Design the rear section of a robot hand's motor box, which joins the motor pack to the plate that carries it. Datum: the pack's rear face and centre; y across, z up, distances rearward.

- Pack: six M3 threads at y ±35.5, z 30, 21.5 and -38.5. Leads come from a 28 mm square shaft in its middle and need room to spread.
- Cover: a shell 116 x 115 mm inside, corners R20, ends 7 mm behind the datum. Two M3 screws come up through it at 3.5 mm, y ±20.
- Back plate: 120 x 119 mm, corners R22, at 45 mm. Its four lugs lie at y 48 to 60 on each side, z 24 to 33 above and below, with vertical M3 screw holes at 38.5 mm, y ±53.
- Hands must reach in from the side to unplug two cables.

98 N presses down 150 mm in front of the datum. Ten a year, indoors.

A printed PETG box, built up from its floor, suits ten a year. The floor is 5 mm thick, with six screw holes and a 44 mm square opening that lets the leads fan out.

The first 7 mm form a spigot, 0.1 mm smaller all round than the cover, with two bosses and M3 inserts for the cover's screws. Behind it the wall steps out to the full 120 x 119 mm, flush with the cover, and is 3 mm thick.

Both sides have windows 66 mm high and 33.5 mm long, open to the rear. They give access to the plugs and let the back plate's lugs slide in. What remains above and below carries the load: about 19 N m at the rear, over some 106 mm, is 180 N in each half, under 1 MPa.

Four corner blocks give the lug screws 11 mm of material under their heads, in recesses open to the outside. A smaller notch lies in the top edge.

The part in FreeCAD (millimetres):

```python
"""Base. x runs rearward, and the brief's datum, the pack's rear face, lies at x = 88; y and z are as in the brief."""

import math
import FreeCAD as App
import Part
from FreeCAD import Vector

BODY = (60, 60, 59.5, 22)  # half width at the top and at the bottom, half height, corner radius
COVER_WALL = 2
COVER_END = 95
LIP_SCREWS = [(91.5, y) for y in (-20, 20)]
PLATE, RACK_L = 4, 40
TIER = PLATE + RACK_L
BASE_X, BASE_FLOOR, BASE_WALL, BASE_END = 2 * TIER, 5, 3, 133
WINDOW_X, WINDOW_Z = 99.5, 33
LUG_L = 13
LUG_W = 12
LUG_SCREWS = [(BASE_END - LUG_L / 2, y) for y in (-53, 53)]
LUG_SEAT = WINDOW_Z + 11
TOP_WINDOW = (126, 20, 14, 24)  # x, y, length, width
CORE = 28  # the cable way down the middle of the pack
TIES = [(s * 35.5, z) for s in (-1, 1) for z in (30, 21.5, -38.5)]
M3_HOLE = 3.4
INSERTS = {2: 3, 3: 4, 4: 6}  # thread: length of the heat-set insert


def bore(a, b, d):
    a, b = Vector(a), Vector(b)
    return Part.makeCylinder(d / 2, (b - a).Length, a, b - a)


def outline(x, length, sizes, inset=0.0):
    top, low, high, radius = (v - inset for v in sizes)
    points = [(-low, -high), (low, -high), (top, high), (-top, high), (-low, -high)]
    section = Part.Face(Part.makePolygon([Vector(x, y, z) for y, z in points]))
    body = section.extrude(Vector(length, 0, 0))
    corners = [e for e in body.Edges if abs(e.CenterOfMass.x - x - length / 2) < 0.01]
    return body.makeFillet(radius, corners)


LIP = COVER_WALL + 0.1

base = outline(BASE_X, COVER_END - BASE_X, BODY, LIP)
base = base.fuse(outline(COVER_END, BASE_END - COVER_END, BODY))
base = base.cut(outline(BASE_X + BASE_FLOOR, BASE_END, BODY, LIP + BASE_WALL))
base = base.cut(outline(WINDOW_X - 1, BASE_END, BODY, BASE_WALL))

# seats for the back plate's screws
inside = outline(COVER_END, BASE_END, BODY, 1)
blocks = []
for s in (-1, 1):
    for x, y in LUG_SCREWS:
        corner = Vector(x - LUG_L / 2, y + math.copysign(1, y) - (LUG_W + 2) / 2, s * (WINDOW_Z + 15) - 15)
        blocks.append(Part.makeBox(LUG_L, LUG_W + 2, 30, corner).common(inside))
for _, y in LIP_SCREWS:
    blocks.append(Part.makeBox(8, 9, 6.5, Vector(BASE_X, y - 4.5, LIP - BODY[2] + 0.5)))
base = base.multiFuse(blocks).removeSplitter()

cuts = [
    Part.makeBox(BASE_END + 1 - WINDOW_X, 2 * BODY[0] + 2, 2 * WINDOW_Z,
                 Vector(WINDOW_X, -BODY[0] - 1, -WINDOW_Z)),
    Part.makeBox(TOP_WINDOW[2] + 1, TOP_WINDOW[3], 10,
                 Vector(TOP_WINDOW[0] - TOP_WINDOW[2] / 2, TOP_WINDOW[1] - TOP_WINDOW[3] / 2, BODY[2] - 5)),
]
for s in (-1, 1):
    for x, y in LUG_SCREWS:
        cuts.append(bore((x, y, 0), (x, y, s * LUG_SEAT), M3_HOLE))
        # the screw's recess, open to the corner
        z = s * LUG_SEAT
        end = y + math.copysign(14, y)
        a, b = Vector(x - 4, y, z), Vector(x + 4, y, z)
        arc = Part.Arc(a, Vector(x, y - math.copysign(4, y), z), b).toShape()
        sides = Part.makePolygon([b, Vector(x + 4, end, z), Vector(x - 4, end, z), a])
        recess = Part.Face(Part.Wire([arc] + sides.Edges))
        cuts.append(recess.extrude(Vector(0, 0, s * 20)))

half = CORE / 2 + 8
cuts.append(outline(BASE_X, BASE_FLOOR, (half, half, half, 8)))
for y, z in TIES:
    cuts.append(bore((BASE_X, y, z), (BASE_X + BASE_FLOOR, y, z), M3_HOLE))
for x, y in LIP_SCREWS:
    cuts.append(Part.makeCylinder(2, INSERTS[3] + 1.5, Vector(x, y, LIP - BODY[2])))

for tool in cuts:
    base = base.cut(tool)

result = base.removeSplitter()
Part.show(result)
```
